Please design one half of a cherry pitter's punch. Two identical halves, one turned 180° about the punch's axis, are joined back to back, so 120,000 are needed a year. Together they must cut the skin, centre the pit and push it out, then lift the cherry by its flesh.

Datum: the points, z = 0, with z up the axis.

- A plastic boss has its face at z 139 and a socket 30 mm deep. In the socket four grooves at 90° reach a radius of 3 mm. They are 1.15 mm wide at the face, and width and depth taper by 0.6° a side. Their centre lines pass 0.065 mm beside the axis.
- A spring of 9.9 mm inside diameter surrounds the punch.
- The punch passes a cross-shaped hole 11.5 mm across, with arms 4 mm wide.

The next cherry waits against the +x side as the punch rises. At full stroke the fruit covers z 8 to 36. The push is up to 60 N, in acid juice.

Four thin ribs cut well and need little metal, so each half is an angle stamped and bent from 0.76 mm stainless 304 strip. The outside of its bend touches the axis, where the halves meet and are welded.

The ribs reach a radius of 4.25 mm, 0.7 mm inside the spring. Their ends slope back at 30° from the outer points, which leaves a hollow 1.8 mm deep to centre the pit. A ground 30° bevel brings the edge down to a 0.1 mm land.

One rib is cut back to 3 mm radius between z 8 and 31, so flesh can close behind the head and ride up. The rib facing the waiting cherry stays straight, as a step there could catch it.

At the neck I = 0.76 × 6³/12 = 13.7 mm⁴. Over 139 mm, fixed at one end, the welded pair buckles near 340 N, well above 60 N.

The shoulder seats on the boss at z 139. Three barbs on each rib of the tail, at 3.15 mm radius, bite 0.3 to 0.4 mm into the tapering grooves.

The part in FreeCAD (millimetres):

```python
"""Punch half. An angle of strip. Two, welded back to back, make the four-ribbed punch; a straight rib faces the feed."""

from math import cos, radians, sin, tan
import FreeCAD as App
import Part
from FreeCAD import Vector

DRAFT = 0.6  # degrees, in polished tools
SLOPE = tan(radians(DRAFT))
PUNCH_L = 169
PUNCH_R = 4.25
STRIP = 0.76
SLANT, BEVEL, LAND = 30, 30, 0.1  # of the cutting edges, which run back from the points
HEAD_L, NECK_R, NECK_L = 7, 3, 24
TAIL_R, TAIL_L, BARB_R, BARB, BARB_PITCH, BARBS = 3, 30, 3.15, 0.6, 5, 3  # the barbs bite 0.3 to 0.4 a side into the drafted socket
SHOULDER = PUNCH_L - TAIL_L
RIB_ROOT = 2 * STRIP * sin(radians(45))  # where the bend ends, so that its crest lies on the axis
RIB_MID = RIB_ROOT - 1.5 * STRIP
HOLLOW = (PUNCH_R - RIB_ROOT) * tan(radians(SLANT))


def rib_outline(relieved):
    """(radius, height) round one rib of the punch: cutting edge, head, neck if relieved, shoulder and barbed tail."""
    step = PUNCH_R - NECK_R
    neck = [(PUNCH_R, HEAD_L), (NECK_R, HEAD_L + step), (NECK_R, HEAD_L + NECK_L), (PUNCH_R, HEAD_L + NECK_L + 4 * step)]
    barb = [(BARB_R, 0), (BARB_R - BARB, BARB_PITCH)]
    tail = [(radius, PUNCH_L + n * BARB_PITCH + z) for n in range(-BARBS, 0) for radius, z in barb]
    return [(RIB_ROOT, HOLLOW), (PUNCH_R, 0), *(neck if relieved else []), (PUNCH_R, SHOULDER),
            (TAIL_R, SHOULDER), (TAIL_R - TAIL_L * SLOPE, tail[0][1]), *tail, (RIB_ROOT, PUNCH_L)]


def bevel_planes():
    """The ground faces behind the two cutting edges."""
    slant, bevel = radians(SLANT), radians(BEVEL)
    x, y, z = -sin(bevel) * sin(slant), -cos(bevel), -sin(bevel) * cos(slant)
    land = RIB_ROOT - STRIP - LAND
    return [(Vector(PUNCH_R, land, 0), Vector(x, y, z)), (Vector(land, PUNCH_R, 0), Vector(y, x, z))]


def prism(points, direction):
    """The closed polygon through the points, extruded."""
    return Part.Face(Part.makePolygon(points + points[:1])).extrude(direction)


diagonal = STRIP * sin(radians(45))
outer = [Vector(-2 * STRIP, 0, 0), Vector(-2 * diagonal, -2 * diagonal, 0), Vector(0, -2 * STRIP, 0)]
inner = [Vector(0, -STRIP, 0), Vector(-diagonal, -diagonal, 0), Vector(-STRIP, 0, 0)]
section = Part.Wire([
    Part.Arc(*outer).toShape(),
    Part.LineSegment(outer[-1], inner[0]).toShape(),
    Part.Arc(*inner).toShape(),
    Part.LineSegment(inner[-1], outer[0]).toShape(),
])
bend = Part.Face(section).extrude(Vector(0, 0, PUNCH_L - HOLLOW))
bend.translate(Vector(RIB_ROOT, RIB_ROOT, HOLLOW))

side = RIB_MID - STRIP / 2
rib_x = prism([Vector(r, side, z) for r, z in rib_outline(False)], Vector(0, STRIP, 0))
rib_y = prism([Vector(side, r, z) for r, z in rib_outline(True)], Vector(STRIP, 0, 0))
half = bend.fuse([rib_x, rib_y]).removeSplitter()
for origin, normal in bevel_planes():
    half = half.cut(Part.makeCylinder(20, 20, origin, normal))

result = half.removeSplitter()
Part.show(result)
```
